A welded pedestal carries the linear slide of a test rig. This is one of its two side walls. Lengths are from the pedestal's middle and heights from its base plate.
- The wall stands between two end plates, 238 mm apart and 170 mm high, and is welded to them and to the base.
- A rail bed, 25 mm thick, rests on the wall with its underside at 114 mm. It is held by M8 x 40 screws at -90, 0 and 90 mm.
- The slide's rails need a true seat, although welding distorts the pedestal.
- The slide pulls up on this wall with 1.9 kN, repeatedly.
- Indoor use; one per rig, 12 a year.

Stress is low here: three screws share 1.9 kN. What counts is a true top edge, so the wall is welded in first and its edge milled afterwards.

Plate of S235, 16 mm thick, is laser-cut to 238 x 114 mm, with some stock left on the top edge for the mill. That thickness leaves 4 mm on each side of an M8 thread in the edge. The three threads are 18 mm deep, for the 15 mm of screw that comes through the rail bed.

The end plates stand 56 mm above the seat and would stop a milling cutter short of the corners. The top edge is therefore lowered by 3 mm over the last 12 mm at each end. The cutter runs out over these steps, and the rail bed rests on the 214 mm between them.

The part in CadQuery (millimetres):

```python
"""Near side, drawn lying on its inner face: x runs along the wall, y up.

The origin is at mid-length and mid-height, so the base plate is at y = -57 and the rail bed's seat at y = 57.
"""

import cadquery as cq

PITCH = {3: 0.5, 4: 0.7, 5: 0.8, 6: 1, 8: 1.25, 10: 1.5, 12: 1.75, 16: 2}

PEDESTAL_L = 262
SIDE_H = 114
SIDE_T = 16
END_PLATE_T = 12
SIDE_L = PEDESTAL_L - 2 * END_PLATE_T
RAIL_BED_XS, SIDE_TAP = (-90, 0, 90), 18
SIDE_RELIEF = (12, 3)  # at both ends of a side's top edge, which is milled after welding


def holes(plane, points, d, depth):
    """Round holes that go into the piece from the plane."""
    return plane.pushPoints(points).circle(d / 2).extrude(depth)


def tapped(plane, points, d, depth):
    """Blind threads, drilled three pitches deeper."""
    pitch = PITCH[d]
    return holes(plane, points, d, depth).union(holes(plane, points, d - pitch, depth + 3 * pitch))


x, top, (length, drop) = SIDE_L / 2, SIDE_H / 2, SIDE_RELIEF
half = [(x, -top), (x, top - drop), (x - length, top - drop), (x - length, top)]

side = cq.Workplane("XY").polyline([*half, *[(-u, v) for u, v in half[::-1]]]).close().extrude(SIDE_T)

top_edge = cq.Workplane("XZ", origin=(0, SIDE_H / 2, SIDE_T / 2))
side = side.cut(tapped(top_edge, [(u, 0) for u in RAIL_BED_XS], 8, SIDE_TAP))

result = side
```
